- A free-running roller inside a hollow finger. A driven rubber wheel presses film against it and draws the film along.
- Datum: the roller's axis, midway between the finger's two side walls, which are 64 mm apart inside.
- It runs on a fixed steel sleeve, 13.9 mm in diameter, that spans the walls.
- The finger's front wall has its outer face 20 mm from the axis, with a window 42 mm wide and 50 mm high, centred on the axis.
- The wheel is 130 mm in diameter and 40 mm wide. Its tread must stay at least 3 mm off the front wall.
- Pressing force: up to 245 N. Film speed: up to 0.64 m/s.
- No lubricant may reach the film.
- 160 a year.

At this light load the roller can be its own bearing, without grease. Acetal runs dry on steel, so it is turned from rod and its 14 mm bore is reamed, with 0.1 mm of play on the sleeve. Over the bore's 63 mm length the pressure is only 245 / (14 x 63) = 0.28 N/mm².

A diameter of 50 mm brings the roller 5 mm out through the window, which keeps the wheel's tread off the wall. The body is 40 mm wide, like the wheel, and passes the window with 1 mm each side. Its edges are chamfered by 1 mm for the film's sake.

Narrow hubs, 18 mm in diameter, reach out to 0.5 mm from each wall. They keep the body centred in the window without separate spacers, and they rub on a small radius.

The model, in CadQuery:

```python
"""Nip idler. Its hubs keep it in the middle of the finger."""

import cadquery as cq

FINGER_W = 70
FINGER_SHEET = 3
NIP_IDLER_D = 50

r, half = NIP_IDLER_D / 2, FINGER_W / 2 - FINGER_SHEET - 0.5

# half section (radius, z), turned about Z
result = (
    cq.Workplane("XZ")
    .polyline([(7, -half), (9, -half), (9, -20), (r - 1, -20), (r, -19), (r, 19), (r - 1, 20), (9, 20), (9, half), (7, half)])
    .close()
    .revolve(360, (0, 0, 0), (0, 1, 0))
)
```
